Two equal gears, with an idler between them, pass the tool drive along the side of a robot's wrist. Design that gear.

Measure from the outer face of the tapered bearing's cone on the gear's shaft. The gear must press on this cone (25 mm bore) but stay clear of the sleeve round it, which has a 42 mm bore and ends at 4 mm. The shaft has an external spline, module 1, 22 teeth, 24 mm over the tips, and ends at 22.5 mm. An M8 screw with a 28 mm washer pulls everything together.

The idler has 32 teeth of module 2, its axis 56 mm away, and its teeth lie from 5 to 23 mm.

Torque is 21 N·m rated and 52 N·m at peak, both ways, at up to 1,850 rpm in grease. Play shows at the tool. 300 a year.

The 56 mm centre distance and the 32-tooth idler leave 24 teeth of module 2. The face is 16 mm wide and lies within the idler's 18 mm. At peak the teeth carry 52 / 0.024 = 2,170 N. With a form factor of 0.34 that is about 200 MPa at the root, which suits case-hardened 16MnCr5.

A 34 mm hub, 7 mm long, reaches past the sleeve's rim to the bearing. It clears the 42 mm bore by 4 mm all round and bears on the cone alone.

The gear is 23 mm long in all, so it stands 0.5 mm past the shaft's end and the washer clamps it, not the shaft. The spline is broached through the full length and leaves over 9 mm of steel under the teeth.

Each tooth is thinned by only 0.05 mm, to keep the play small. Turned, hobbed, broached and hardened.

CAD program (build123d, mm):

```python
"""Wrist spur. z runs outward from the apex of the mitre gear on the same shaft; the cone's outer face, from which the brief measures, is at z = 78."""

import math
from collections import namedtuple
from functools import cache
from build123d import *

FRONT = (1, 0, 0)
REAR = (-1, 0, 0)
LEFT = (0, 1, 0)
UP = (0, 0, 1)
CUT = Mode.SUBTRACT
Seat = namedtuple("Seat", "side at d depth floor lead", defaults=[None, None])  # floor: the opening in a seat's shoulder; lead: its chamfer, if not the usual one
Holes = namedtuple("Holes", "side points d depth kind head", defaults=["drill", None])  # kind: drill, spot (a flat seat for a screw's head), sump (a twist drill's blind hole), ream, tap, tap through
Turned = namedtuple("Turned", "outside inside edge sharp", defaults=[None, 0.5, None])  # (radius, z) with z rising; sharp: a level at which no tool can break the edge
Teeth = namedtuple("Teeth", "module count backlash")  # backlash: by so much each tooth is thin


def toward(side, at=(0, 0, 0)):
    return Plane(origin=at, z_dir=side, x_dir=LEFT if side in (FRONT, REAR) else FRONT)


def polar(radius, angle):
    return radius * math.cos(math.radians(angle)), radius * math.sin(math.radians(angle))


def spaced(count, first=0):
    return [first + k * 360 / count for k in range(count)]


def oblong(u0, u1, v0, v1, radius=0):
    return [(u, v, radius) for u, v in ((u0, v0), (u1, v0), (u1, v1), (u0, v1))]


def stepped(start, *steps):
    """One side of a turned piece, from steps of (diameter, the z at which it ends)."""
    ends = [start, *(end for _, end in steps)]
    return [(d / 2, z) for k, (d, _) in enumerate(steps) for z in ends[k:k + 2]]


def pitch_radius(teeth):
    return teeth.module * teeth.count / 2


def tip(teeth):
    return teeth.module * (teeth.count + 2)


def root(teeth):
    return teeth.module * (teeth.count - 2.5)


def spline_bore(teeth):
    return teeth.module * (teeth.count - 1.6)


def half_tooth(teeth, radius):
    """Half the angle, in radians, that an involute tooth of 20 degrees fills at a radius."""
    pitch = pitch_radius(teeth)

    def involute(r):
        angle = math.acos(min(1, pitch * math.cos(math.radians(20)) / r))
        return math.tan(angle) - angle

    return math.pi / 2 / teeth.count - teeth.backlash / 2 / pitch + involute(pitch) - involute(radius)


def hub_teeth(spline):
    """The spaces of a hub that slides on a spline: as much wider than the pitch as its teeth are thinner."""
    return spline._replace(backlash=-spline.backlash)


PITCH = {3: 0.5, 4: 0.7, 5: 0.8, 6: 1, 8: 1.25, 10: 1.5, 12: 1.75, 14: 1.5, 16: 2, 20: 1.5, 24: 3}
LEAD_IN = 1
DRILL_POINT = 140
SUMP_POINT = 118
BEARINGS = {"32008": (40, 68, 19), "32014": (70, 110, 25), "32905": (25, 42, 12), "3203": (17, 40, 17.5), "3204": (20, 47, 20.6), "3305": (25, 62, 25.4), "6005": (25, 47, 12),
            "6009": (45, 75, 16), "6010": (50, 80, 16), "6304": (20, 52, 15), "6903": (17, 30, 7), "6906": (30, 47, 9), "6912": (60, 85, 13), "6828": (140, 175, 18)}
SPUR_TEETH, WRIST_IDLER_TEETH = (Teeth(2, z, 0.05) for z in (24, 32))
ROLL_SPLINE, BEND_SPLINE, GEAR_SPLINE = (Teeth(1, z, 0.01) for z in (42, 27, 22))
SPLINE_TIP_PLAY = 0.05
CHEEK_Y = (57, 82)
CONES, CONE_GAP, GEAR_COLLAR, SPUR_WIDTH = 34, 20, 34, 16  # CONES: from the apex to the first cone
CONE_SEAT, CUP_SEAT, CONE_WIDTH = BEARINGS["32905"]
CONES_END = CONES + 2 * CONE_WIDTH + CONE_GAP
SPUR_Y = CHEEK_Y[1] + 3
SPUR_END = SPUR_Y + SPUR_WIDTH
SPUR = Turned(stepped(CONES_END, (GEAR_COLLAR, SPUR_Y), (tip(SPUR_TEETH), SPUR_END)), stepped(CONES_END, (spline_bore(GEAR_SPLINE), SPUR_END)))


def outline(points):
    """A sketch through (u, v) points; a third number rounds that corner."""
    with BuildSketch() as sketch:
        Polygon(*[p[:2] for p in points], align=None)
        for u, v, *radius in points:
            if radius and radius[0]:
                fillet(sketch.vertices().sort_by_distance((u, v, 0))[0], radius[0])
    return sketch.sketch


def discs(d, centres):
    with BuildSketch() as sketch:
        with Locations(*centres):
            Circle(d / 2)
    return sketch.sketch


def pad(sketch, axis, start, end, taper=0, edge=0, mode=Mode.ADD):
    """Extrudes a sketch along "x" (drawn in y, z), "y" (x, z) or "z" (x, y); edge rounds the far end, or both ends if it is a pair."""
    plane, way = {"x": (Plane.YZ.offset(start), FRONT), "y": (Plane.XZ.offset(-start), LEFT), "z": (Plane.XY.offset(start), UP)}[axis]
    way = Vector(way) * math.copysign(1, end - start)
    with BuildPart() as feature:
        extrude(plane * sketch, abs(end - start), dir=way, taper=taper)
        for k, radius in zip((0, -1), edge if isinstance(edge, tuple) else (0, edge)):
            if radius:
                fillet(feature.faces().group_by(Axis((0, 0, 0), way))[k].edges(), radius)
    add(feature.part, mode=mode)


def prism(points, *sizes, **words):
    pad(outline(points), *sizes, **words)


def boss(d, centre, *sizes, **words):
    pad(discs(d, [centre]), *sizes, **words)


def section(piece):
    """The half section of a turned piece, with its square outer corners chamfered."""
    inside = piece.inside or [(0, piece.outside[0][1]), (0, piece.outside[-1][1])]
    corners = list(dict.fromkeys(piece.outside + inside[::-1]))
    corners = [p for k, p in enumerate(corners) if p[0] or corners[k - 1][0] or corners[(k + 1) % len(corners)][0]]
    points = []
    for k, corner in enumerate(corners):
        before, after = Vector(corner) - Vector(corners[k - 1]), Vector(corners[(k + 1) % len(corners)]) - Vector(corner)
        size = min(piece.edge, 0.4 * before.length, 0.4 * after.length)
        if corner[0] and corner[1] != piece.sharp and before.normalized().cross(after.normalized()).Z > 0.999 and before.X * before.Y == 0:
            points += [tuple(Vector(corner) - before.normalized() * size)[:2], tuple(Vector(corner) + after.normalized() * size)[:2]]
        else:
            points.append(corner)
    return points


def spun(points, place=Location()):
    """The solid of a (radius, z) outline about z."""
    with BuildPart() as solid:
        revolve(Plane.XZ * outline(points), Axis.Z)
    return place * solid.part


def turn(piece, mode=Mode.ADD):
    add(spun(section(piece)), mode=mode)


def hole_sizes(holes):
    """The drill of a hole and the depth of its full diameter."""
    if holes.kind == "tap":
        return round(holes.d - PITCH[holes.d] + 0.001, 1), holes.depth + 2 * PITCH[holes.d]
    if holes.kind == "tap through":
        return round(holes.d - PITCH[holes.d] + 0.001, 1), holes.depth + 4 * PITCH[holes.d]
    if holes.kind == "spot":
        return holes.d, holes.depth
    return (holes.d - (0.2 if holes.d <= 13 else 0.5), holes.depth + 1) if holes.kind == "ream" else (holes.d, holes.depth + 0.5)


def thread_depth(holes):
    return holes.depth + (2 * PITCH[holes.d] if holes.kind == "tap through" else 0)


def hole_section(holes):
    (drill, drilled), depth = hole_sizes(holes), thread_depth(holes)
    point_rise = 0 if holes.kind in ("ream", "spot") else drill / 2 / math.tan(math.radians((SUMP_POINT if holes.kind == "sump" else DRILL_POINT) / 2))  # reamed holes are drilled flat
    mouth = [(holes.head[0] / 2, 0), (holes.head[0] / 2, -holes.head[1]), (holes.d / 2, -holes.head[1])] if holes.head else [(holes.d / 2, 0)]
    thread = [] if drill == holes.d else [(holes.d / 2, -depth), (drill / 2, -depth)]
    return [(0, 0), *mouth, *thread, (drill / 2, -drilled), (0, -drilled - point_rise)]


def lead(seat):
    """The chamfer at a seat's mouth; a shallow relief has none."""
    return seat.lead or (LEAD_IN if seat.depth >= 4 * LEAD_IN else 0)


def machine(cuts):
    """Bores the seats, each with its lead-in, and drills the holes."""
    for cut in cuts:
        if isinstance(cut, Seat):
            r = cut.d / 2
            mouth = [(r + lead(cut), 0), (r, -lead(cut))] if lead(cut) else [(r, 0)]
            add(spun([(0, 0), *mouth, (r, -cut.depth), (0, -cut.depth)], toward(cut.side, cut.at).location), mode=CUT)
        elif isinstance(cut, Holes):
            hole = spun(hole_section(cut))
            add([toward(cut.side, p).location * hole for p in cut.points], mode=CUT)


def hob(teeth, start, end):
    """Cuts involute teeth, the first on +x."""
    radii = [max(root(teeth) / 2, pitch_radius(teeth) * math.cos(math.radians(20))), pitch_radius(teeth) - 0.1 * teeth.module, tip(teeth) / 2 + 0.1]
    flank = [(r, 180 / teeth.count - math.degrees(half_tooth(teeth, r))) for r in radii]
    with BuildSketch() as gap:
        with BuildLine():
            for way in (1, -1):
                ThreePointArc(*[polar(r, way * a) for r, a in flank])
            floor = [polar(root(teeth) / 2, way * flank[0][1]) for way in (1, -1)] if radii[0] > root(teeth) / 2 else []
            Polyline(polar(radii[0], flank[0][1]), *floor, polar(radii[0], -flank[0][1]))
            Polyline(polar(radii[-1], flank[-1][1]), (radii[-1] + 1, 0), polar(radii[-1], -flank[-1][1]))
        make_face()
    space = Solid.extrude(Pos(0, 0, start) * gap.face(), (0, 0, end - start))
    add([Rot(0, 0, a) * space for a in spaced(teeth.count, 180 / teeth.count)], mode=CUT)


def broach(spline, start, end):
    with BuildPart(mode=Mode.PRIVATE) as spaces:
        boss(tip(spline) + 2 * SPLINE_TIP_PLAY, (0, 0), "z", start, end)
        hob(hub_teeth(spline), start, end)
    add(spaces.part, mode=CUT)


def keyway(key, start, end):
    prism(oblong(0, key.to, -key.width / 2, key.width / 2), "z", start, end, mode=CUT)


def neck(groove):
    add(spun(oblong(groove.floor / 2, groove.top / 2 + math.copysign(1, groove.top - groove.floor), groove.start, groove.end)), mode=CUT)


def spur_gear(piece, teeth, cuts=(), spline=None, key=None, groove=None):
    """A turned blank, hobbed over its largest diameter, with a spline, a keyway or a snap ring's groove in its bore."""
    with BuildPart() as gear:
        turn(piece)
        if groove:
            neck(groove)
        hob(teeth, *span(piece.outside, tip(teeth)))
        machine(cuts)
        if spline:
            broach(spline, *span(piece.inside, spline_bore(spline)))
        if key:
            keyway(*key)
    return gear.part


def span(side, d):
    """Where a diameter of a turned piece starts and ends."""
    levels = [z for r, z in side if abs(2 * r - d) < 1e-6]
    return min(levels), max(levels)


@cache
def make_wrist_spur():
    return spur_gear(SPUR, SPUR_TEETH, spline=GEAR_SPLINE)


result = make_wrist_spur()
```
